Paint hoses run through the middle of the robot's wrist while gear sleeves spin round them. We need a fixed tube that keeps the two apart, with 70 mm clear inside. One per robot, 120 a year.

Levels run forwards from the wrist's centre. The tube is held in a bore of 74.1, from z −247 to −160, with a recess 84.4 across and 3 deep behind it, at −250 to −247. A flat face closes that recess at −250 once the wrist is on. From −152 forwards, a sleeve with a 75 bore turns round the tube. In it, a PTFE rod seal for 74 sits at z −65.5 to −62.3, with lips 0.2 mm under size in radius; the tube is pushed into it blind, from the rear. The next tube begins at −56 and turns.

There is grease outside, and moving hoses inside. No load but these.

Between the 70 clear bore and the 74 seal there are 2 mm of wall. The load is slight, so I turn the tube from 6061-T6 and anodise it black, which gives the seal and the hoses a harder skin to rub on.

No screws are needed. A flange 84 across and 2.9 thick drops into the recess, and the closing face traps it. At 3 it would be just as thick as the recess is deep: a little over, and it holds the closing face off; a little under, and the tube is loose, so that the seal can drag it round and grease can creep past. At 2.9 ± 0.05 it leaves 0 to 0.2 free at its rear face, with the recess 3 ± 0.05 deep, which I ask of that part's designer. Both faces of the flange are bedded in flange sealant, which fills the gap and keeps the tube still and the grease out. The tube ends at z −57.5, 1.5 short of its turning neighbour.

The front end matters most, because a square edge would catch the seal's lip. The last 2 mm are a 20° cone that drops 2 × tan 20° = 0.73 in radius. That is more than the lip's 0.2 and the 0.5 of play in the sleeve together, so the nose always enters. It keeps 1.27 mm of wall. The cone starts at −59.5, past the seal, which runs on the plain skin.

The moving hoses would chafe on a square, sharp edge at the front of the bore, so that edge has a 0.5 radius. So have both edges of the cone, for the lip's sake. The two radii at the nose take 0.5 and 0.35 of its 1.27, and leave 0.42 flat between them.

CAD program (FreeCAD, mm):

```python
"""Liner."""

import math
import FreeCAD as App
import Part
from FreeCAD import Vector

FOREARM = 1400
LEAD_IN = 0.5
TIP_X = 1150
WRIST_BORE_R, LINER_WALL, LINER_PLAY = 35, 2, 0.5
CARRIER_Z = (TIP_X - FOREARM, -230, -160)


def tan(degrees):
    return math.tan(math.radians(degrees))


def half_section(profile):
    """The face of a profile [(r, z) or (r, z, radius), ...]."""
    points = [Vector(p[0], 0, p[1]) for p in profile]
    edges, ends = [], []
    for k, (p, corner) in enumerate(zip(points, profile)):
        if len(corner) < 3:
            ends.append((p, p, None))
            continue
        radius = corner[2]
        back = (points[k - 1] - p).normalize()
        on = (points[(k + 1) % len(points)] - p).normalize()
        half = back.getAngle(on) / 2
        reach = radius / math.tan(half)
        middle = p + (back + on).normalize() * (radius * (1 / math.sin(half) - 1))
        ends.append((p + back * reach, p + on * reach, middle))
    for k, (start, end, middle) in enumerate(ends):
        edges.append(Part.LineSegment(ends[k - 1][1], start).toShape())
        if middle is not None:
            edges.append(Part.Arc(start, middle, end).toShape())
    return Part.Face(Part.Wire(edges))


def turned(profile):
    return half_section(profile).revolve(Vector(0, 0, 0), Vector(0, 0, 1), 360)


LINER_R, LINER_FLANGE, KNUCKLE_END = WRIST_BORE_R + LINER_WALL, (42, 3), 56  # the last figure: the next tube begins so far behind the wrist's centre
LINER_END = -KNUCKLE_END - 3 * LINER_PLAY
LINER_LEAD = 2
LINER_LEAD_ANGLE = 20
LINER_LEAD_ROUND = 0.5  # radius of the cone's edges, for the seal's lip, and of the bore's front edge, for the hoses
LINER_REAR = CARRIER_Z[0] + 0.1  # the flange is 2.9 +- 0.05 thick in a recess 3 +- 0.05 deep, and is bedded in flange sealant
LINER_NOSE_R = LINER_R - LINER_LEAD * tan(LINER_LEAD_ANGLE)
LINER_FRONT = CARRIER_Z[0] + LINER_FLANGE[1]  # the flange's front face
LINER = [(WRIST_BORE_R, LINER_REAR + LEAD_IN), (WRIST_BORE_R + LEAD_IN, LINER_REAR),
         (LINER_FLANGE[0] - LEAD_IN, LINER_REAR), (LINER_FLANGE[0], LINER_REAR + LEAD_IN),
         (LINER_FLANGE[0], LINER_FRONT - LEAD_IN), (LINER_FLANGE[0] - LEAD_IN, LINER_FRONT), (LINER_R, LINER_FRONT),
         (LINER_R, LINER_END - LINER_LEAD, LINER_LEAD_ROUND), (LINER_NOSE_R, LINER_END, LINER_LEAD_ROUND), (WRIST_BORE_R, LINER_END, LINER_LEAD_ROUND)]


def make_liner():
    """It keeps the paint hoses off the turning sleeves."""
    return turned(LINER)


result = make_liner()
Part.show(result)
```
